Under each hip drive's nylon casing there are three air inlets for the motor, and mud and twigs must stay out of them. Design a hood to be glued over them.

From the middle inlet's centre: the inlets are 4 mm wide and 16 mm long, side by side at a pitch of 8 mm. The casing is flat there. Across the pitch, along the inlets, the flat reaches 16 mm each way, and at one end a seam follows that must stay free. Along the pitch it ends 21 mm ahead and runs on well behind. Air is drawn in from below by natural draught only, as there is no fan. Boots kick up water, and the wearer may brush against it. 120 a year.

A small hollow piece with narrow slits is quick work for powder printing, so I make it in PA12, smoothed and painted dark.

The base is 36 × 24 mm, which stays 4 mm off the seam and 3 mm inside the flat's front end. The hood is 7 mm deep, with sloping, rounded ends that shed mud and don't catch clothes.

Over each inlet lies a chamber, 4 mm wide, 20 mm long and 4 mm deep. It is longer than the inlet, so a small lengthwise error in gluing doesn't cover it. The ribs between the chambers carry glue as well.

The floor is 3 mm thick, with one slit of 1.5 × 13.5 mm per chamber. Twigs and most splashes stop there. The price is air: the slits have about 60 mm², a third of the inlets' area, so motor temperature has to be tested with the hood on.

CAD program (build123d, mm):

```python
"""Vent hood. X points forward, Y up and Z along the inlets; the middle inlet's centre is at (-129, -63, 0)."""

import math
from build123d import *

WALL = 2
HOOD, HOOD_Z = [(-147, -63), (-140, -70, 6), (-118, -70, 6), (-111, -63)], (36, 60)
VENT_X = (-137, -129, -121)
ALONG_Y = Plane.ZX
ALONG_Z = Plane.XY
FAR = 400


def polar(r, angle, about=(0, 0)):
    return about[0] + r * math.cos(math.radians(angle)), about[1] + r * math.sin(math.radians(angle))


def rounded_edges(corners, closed):
    """Lines and tangent arcs through corners (x, y) or (x, y, radius)."""
    at, runs = [Vector(*c[:2]) for c in corners], []
    for k, c in enumerate(corners):
        if len(c) < 3 or c[2] <= 0:
            runs.append([at[k]])
            continue
        a, b = (at[k - 1] - at[k]).normalized(), (at[(k + 1) % len(at)] - at[k]).normalized()
        half = math.acos(a.dot(b)) / 2
        runs.append([at[k] + a * (c[2] / math.tan(half)), at[k] + (a + b).normalized() * (c[2] / math.sin(half) - c[2]), at[k] + b * (c[2] / math.tan(half))])
    edges = []
    for run, following in zip(runs, runs[1:] + runs[:1] * closed):
        if len(run) == 3:
            edges.append(Edge.make_three_point_arc(*run))
        if (following[0] - run[-1]).length > 1e-5:
            edges.append(Edge.make_line(run[-1], following[0]))
    return edges


def offset_corners(corners, by, closed=True):
    """The same corners, moved to the left of their run."""
    at, out = [Vector(*c[:2]) for c in corners], []
    for k, c in enumerate(corners):
        a, b = (at[k] - at[k - 1]).normalized(), (at[(k + 1) % len(at)] - at[k]).normalized()
        if not closed:
            a, b = (b if k == 0 else a), (a if k == len(at) - 1 else b)
        p = at[k] + Vector(-a.Y - b.Y, a.X + b.X) * (by / (1 + a.dot(b)))
        out.append((p.X, p.Y, c[2] - by * math.copysign(1, a.cross(b).Z) if any(c[2:]) else 0))
    return out


def sketch(edges):
    face = Face(Wire(edges))
    return Sketch([face if face.normal_at().Z > 0 else -face])


def outline(corners, inset=0):
    return sketch(rounded_edges(offset_corners(corners, inset) if inset else corners, True))


def rect(x0, x1, y0, y1, r=0):
    return outline([(x0, y0, r), (x1, y0, r), (x1, y1, r), (x0, y1, r)])


def centred(w, h, r=0, at=(0, 0)):
    return rect(at[0] - w / 2, at[0] + w / 2, at[1] - h / 2, at[1] + h / 2, r)


def slot(a, b, w):
    turn = math.degrees(math.atan2(b[1] - a[1], b[0] - a[0]))
    ends = [[Vector(*polar(w / 2, turn + start + k * 90, c)) for k in range(3)] for c, start in ((b, -90), (a, 90))]
    return sketch([Edge.make_three_point_arc(*ends[0]), Edge.make_line(ends[0][2], ends[1][0]), Edge.make_three_point_arc(*ends[1]), Edge.make_line(ends[1][2], ends[0][0])])


def pad(shape, start, end, on=ALONG_Z, mode=Mode.ADD):
    """Extrudes a sketch between two levels."""
    return extrude(on.offset(start) * shape, amount=abs(end - start), dir=on.z_dir * math.copysign(1, end - start), mode=mode)


def pocket(shape, start, end, on=ALONG_Z):
    pad(shape, start, end, on, Mode.SUBTRACT)


half = (HOOD_Z[1] - HOOD_Z[0]) / 2
with BuildPart() as p:
    pad(outline(HOOD), -half, half)
    for x in VENT_X:
        pocket(centred(4, 8, 1, (x, HOOD[0][1])), -half + WALL, half - WALL)
        pocket(slot((-half + 6, x), (half - 6, x), 1.5), -FAR, FAR, ALONG_Y)

result = p.part
```
